Under the chin of a foam airplane, a hatch closes the battery bay and must open by fingernail at its front edge, yet stay shut when a 10 g landing throws the 8 g cell down on it. With y aft of the wing's leading edge and z above ground, it fills a 20.5 mm wide opening from the nose tip at y −57 to y −7.8, flush with a chin that falls from z 49 at the tip through 37 at y −49 to 32 at y −21. It swings on an axis at y −5, z 32.6, by a plastic leaf 1.2 mm thick glued under its last 7 mm. Above it lie the cell (y −44 to −12, underside z 50, needing 1 mm to swell), a plate reaching down to z 46 at y −50, with foam as low behind it as far as the cell, and a loose plug about 5 mm high at y −17, z 45. Ahead of the plate it shuts against the nose's foam at z 50.3, where a slot 2.6 mm high, open at the front and 3.7 mm deep, lets the nail in. 100,000 a year.

The hatch is steam-moulded expanded polypropylene, like a piece of the chin itself, so it is light and gives without cracking. It is 20 mm wide, which leaves at least 0.25 mm a side.

Its inner face follows what lies above. A lip at the front takes the fingernail, a trough clears the plate, and a pad at z 49 backs the cell with 1 mm to spare. Behind y −24 the face drops to z 39 for the plug and its leads. A rebate underneath takes the leaf.

The foam makes its own catch. A rib about 10 mm long on each side stands out 1.3 mm and bites about 1 mm into the bay's wall, in a groove moulded 0.1 mm higher, which draws the hatch shut. Its upper flank is a gentle ramp for closing, and its lower one is blunter, to hold. The thrown cell pulls with 0.8 N, which is 0.8 × 23 / 52 = 0.35 N at the lip, against an estimated 5 N to open. The mould parts on the centre plane, so each half forms one rib.

The model, in build123d:

```python
"""Hatch."""

import functools
import math
from bisect import bisect
from itertools import accumulate
from build123d import *

DRAFT = 1.0
GLUE = 0.05  # bond line
NOSE_Y, NOSE_Z = -57, 52.4
HULL = [
    (NOSE_Y, 4, 48.8, NOSE_Z, 56.2, 2, 2, 0),
    (-56, 7.5, 44.5, 52, 58.2, 2.1, 2.1, 0),
    (-53.5, 11, 40.5, 51, 60.6, 2.3, 2.4, 0),
    (-49, 14.2, 37, 50, 62.6, 2.5, 2.7, 0),
    (-41, 16.9, 34, 49, 64.8, 2.8, 3, 0.5),
    (-30, 18.5, 32.4, 48, 66.5, 2.9, 3.3, 1),
    (-21, 18.8, 31.9, 48, 67.3, 2.9, 3.3, 1.5),
    (-16, 18.7, 31.9, 48, 68.2, 2.9, 3.3, 2),  # foot of the windscreen
    (-9, 18.4, 32, 48, 72, 3, 3.6, 2.5),
    (0, 18, 32.2, 48, 77.4, 3.3, 4.8, 2),
    (10, 17.8, 32.3, 48, 82.5, 3.5, 6.4, 1.5),
    (24, 17.5, 32.3, 48, 84, 3.5, 6.4, 1.5),
    (44, 16.7, 32.4, 48.7, 81.2, 3.5, 5.4, 1.5),
    (62, 15.4, 34.7, 50.5, 76.4, 3, 4.4, 1.5),
    (86, 13, 39.8, 53.5, 70.2, 2.6, 3.2, 1.5),
    (120, 9.8, 46, 57.5, 69, 2.5, 2.7, 1),
    (160, 6.6, 52.4, 61, 68.8, 2.5, 2.7, 0),
    (192, 4.2, 56, 62, 68.8, 2.5, 2.7, 0),
    (200, 3.2, 56.9, 62, 68.6, 2.5, 2.7, 0),
    (203, 1.8, 58, 62, 67.6, 2.4, 2.4, 0),
]
BULKHEAD_Y = -50.6
BULKHEAD_Z = (46, 58.6)
HATCH_W = 20
BAY_ROOF = 50.3
HINGE_Y = -5
HINGE_Z = 32.6
LUG_R = 2.5
LEAF_T = 1.2
LEAF_L = 10
HATCH_END = HINGE_Y - LUG_R - 0.3
HATCH_STEP = (-29, -24, 39)  # from y to y its inner face drops to this z, and leaves room for the plug and its leads
CATCH_Y, CATCH_Z, CATCH_L, CATCH_H = -36, 43.5, 10, 1.3  # a rib on each side of the hatch, steep below, which lets go at 5 N on the lip
CELL_Y = -44
CELL_Z = 50
CELL_PLAY = 1  # along the cell, and under it for swelling


def tan(degrees):
    return math.tan(math.radians(degrees))


def faired(rows, step):
    """Rows at even steps, on curves that pass through the given rows and never overshoot them."""
    gaps = [math.hypot(b[0] - a[0], max(abs(v - u) for u, v in zip(a[1:5], b[1:5]))) for a, b in zip(rows, rows[1:])]
    rates = [[(v - u) / h for u, v in zip(a, b)] for a, b, h in zip(rows, rows[1:], gaps)]
    slopes = [rates[0], *([2 * p * q / (p + q) if p * q > 0 else 0 for p, q in zip(a, b)] for a, b in zip(rates, rates[1:])), rates[-1]]
    run, count, out = [0, *accumulate(gaps)], round(sum(gaps) / step), []
    for i in range(count + 1):
        s = run[-1] * i / count
        k = min(bisect(run, s), len(gaps)) - 1
        t, h = (s - run[k]) / gaps[k], gaps[k]
        out.append(tuple((1 + 2 * t) * (1 - t) ** 2 * a + t * (1 - t) ** 2 * h * p + t * t * (3 - 2 * t) * b + t * t * (t - 1) * h * q
                         for a, b, p, q in zip(rows[k], rows[k + 1], slopes[k], slopes[k + 1])))
    return out


def bulkhead(y, half, keel, mid, crown, below, above, tumble):
    """A fuselage section: two sides from keel to crown, each leaving the centre plane with draft."""
    fine = []
    for k in range(401):
        turn = math.pi * (k / 400 - 0.5)
        high, power, lean = (crown - mid, above, tumble) if k > 200 else (keel - mid, below, 0)
        rise, out = abs(math.sin(turn)) ** (2 / power), max(math.cos(turn), 0) ** (2 / power) * (0 < k < 400)
        x = (half - tan(lean) * high * rise ** 1.5) * out
        fine.append((x, mid + (high - math.copysign(tan(DRAFT) * x, high)) * rise))
    run = [0, *accumulate(math.dist(a, b) for a, b in zip(fine, fine[1:]))]
    spots = [(bisect(run, s := run[-1] * k / 16) - 1, s) for k in range(1, 16)]
    points = [fine[0], *([a + (b - a) * (s - run[i]) / (run[i + 1] - run[i]) for a, b in zip(fine[i], fine[i + 1])] for i, s in spots), fine[-1]]
    return Wire([Edge.make_spline([(side * x, y, z) for x, z in points], [Vector(way * side, 0, tan(1.5 * DRAFT)) * (run[-1] / 16) for way in (1, -1)],
                                  parameters=list(range(17)), scale=False) for side in (1, -1)])


def pod(rows, step):
    """A fuselage or fairing along Y."""
    return Solid.make_loft([bulkhead(*r) for r in faired(rows, step)])


def across(outline, half, taper):
    """A side outline (y, z) drawn out both ways from the centre plane, shrinking by the taper."""
    sides = [Solid.extrude_taper(Face(Wire.make_polygon([(0, y, z) for y, z in outline])), (way * half, 0, 0), taper) for way in (1, -1)]
    return sides[0].fuse(sides[1])


@functools.cache
def hull():
    return pod(HULL, 4)


def catch_ribs(lift=0):
    """The hatch's catch; lifted a little, they are its grooves, which then draw it shut."""
    x, z = HATCH_W / 2, CATCH_Z + lift
    outline = lambda out, z0, z1, length: Plane((x + out, CATCH_Y, (z0 + z1) / 2), x_dir=(0, 1, 0), z_dir=(1, 0, 0)) * Wire.make_rect(length, z1 - z0)
    rib = Solid.make_loft([outline(-0.2, z, z + 4.5, CATCH_L + 2 + 4 * lift), outline(CATCH_H, z + 0.9, z + 1.7, CATCH_L + 4 * lift)], ruled=True)
    return [rib, rib.mirror(Plane.YZ)]


def hatch_blank():
    """From the front: the lip, a trough under the bulkhead, the pad that backs the cell, the step for the leads, and the rebate for the leaf."""
    (y0, y1, step), lip, trough, pad = HATCH_STEP, BULKHEAD_Y - 0.4, BULKHEAD_Z[0] - 0.3, CELL_Z - CELL_PLAY
    rebate_y, rebate_z = HINGE_Y - LEAF_L - GLUE, HINGE_Z + LEAF_T + GLUE
    return across([(NOSE_Y - 3, BAY_ROOF), (lip, BAY_ROOF), (lip, trough), (CELL_Y + 0.3, trough), (CELL_Y + 1.8, pad), (y0, pad), (y1, step), (HATCH_END, step),
                   (HATCH_END, rebate_z), (rebate_y, rebate_z), (rebate_y, 28), (NOSE_Y - 3, 28)], HATCH_W / 2, 0.7 * DRAFT)


with BuildPart() as hatch:
    add(hull())
    add(hatch_blank(), mode=Mode.INTERSECT)
    add(catch_ribs())

result = hatch.part
```
